Along each open side of a freezer drawer, something must tie seven cross walls together near their tops. From the front wall's face and the floor's top, the walls offer flat ears from 32.9 to 44.9 mm high: one from 0 to 36 mm, five that are 14 mm long and end at 90.8 to 450.8 mm in 90 mm steps, and one from 504.8 to 540.8 mm. Outside the ears there is 1.7 mm to the rack's flange, of which the drawer's side play can use 0.8 mm. The sheet above is at 49.3 mm. Plates reach up to 44.8 mm, and fingers and cold air need the opening below, down to the floor's sides at 11.2 mm. A full drawer left hanging 500 mm out pulls about 75 N along each side. Temperature is -80 °C, and 14,000 are needed a year.

A flat strip is enough, and the 0.9 mm that is left outside the ears rules out a fold or hem. I cut it by laser from 0.8 mm 304 stainless and brush its edges, since plates and gloves pass them.

It is 14 mm high, with its lower edge level with the ears' at 32.9 mm. That covers the full 12 mm of ear for spot welding, keeps a 21.7 mm window below, and puts the top edge at 46.9 mm, 2.1 mm above the tallest plate. The 75 N pull over 11.2 mm² is 7 MPa; bending between the ears comes on top of that and is to be tested.

At 525 mm long, starting 3 mm behind the front face, it overlaps the front ear by 33 mm and the rear ear by 23 mm, room for two welds on each. The corners have a 2 mm radius. Both ends are alike, so it fits either side and can't be put on the wrong way round.

The model, in build123d:

```python
"""Rail, lying flat: its length runs along X, its height along Y.

The origin is the middle of one face, which in the drawer is 265.5 mm behind the front wall's face
and 39.9 mm above the floor's top.
"""

from build123d import *

THICK = 0.8
ROUND = 2  # radius of free corners
RAIL_L = 525
RAIL_H = 14

with BuildPart() as rail:
    with BuildSketch():
        RectangleRounded(RAIL_L, RAIL_H, ROUND)
    extrude(amount=THICK)

result = rail.part
```
